We need the tip of a jack's slide arm, the piece that holds the lifting pad's socket. The arm is a rectangular steel tube, 130 x 45 mm with 5 mm walls, and ends 58 mm short of the socket's upright axis. Your part is welded to that end.

The socket is a turned steel bush, 48 mm in diameter and 50 mm high. Its lower face is 2 mm above the arm's underside, and it is welded in from the open end. Just before it, an 8 mm web plate is slid in the same way, to stand across the inside right behind the socket and pass its load to the side walls. The pad carries 13.3 kN. Nothing should reach further out than the socket itself, which has to get close to sills. 600 a year, in a wet workshop.

Using the arm's own section, 130 x 45 x 5 mm in S355, lets the walls meet edge to edge at the joint, so the load passes straight through the weld. At that joint the pad's moment is 13.3 kN x 58 mm = 771 N·m, which gives 31 MPa.

The piece is sawn 60 mm long and so ends 2 mm beyond the socket's axis. A 48.4 mm seat is milled right through top and bottom, open toward the tip. It holds just over half of the socket's round, enough to centre it for welding, while the rest of the socket stands free as the outermost point. About 41 mm of wall remains on each side of the seat.

The end stays open, so the web can go in first and the socket after it. The whole arm is zinc-plated once welded.

The part in CadQuery (millimetres):

```python
"""Arm nose."""

import cadquery as cq

SLIDE_W = 130
SLIDE_H = 45
SLIDE_T = 5
SLIDE_END = 535
NOSE_L = 60
PAD_Y = 593
SOCKET_D = 48


def box_tube(length, w, h, wall, r):
    """Along x, its underside on z = 0."""
    bore = (
        cq.Workplane("XY", origin=(0, 0, h / 2))
        .box(length, w - 2 * wall, h - 2 * wall)
        .edges("|X")
        .fillet(r - wall)
    )
    return (
        cq.Workplane("XY", origin=(0, 0, h / 2))
        .box(length, w, h)
        .edges("|X")
        .fillet(r)
        .cut(bore)
    )


NOSE_NOTCH = PAD_Y - SLIDE_END - NOSE_L / 2

socket = (
    cq.Workplane("XY", origin=(NOSE_NOTCH, 0, 0))
    .circle((SOCKET_D + 0.4) / 2)
    .extrude(SLIDE_H)
)

result = box_tube(NOSE_L, SLIDE_W, SLIDE_H, SLIDE_T, SLIDE_T + 2).cut(socket)
```
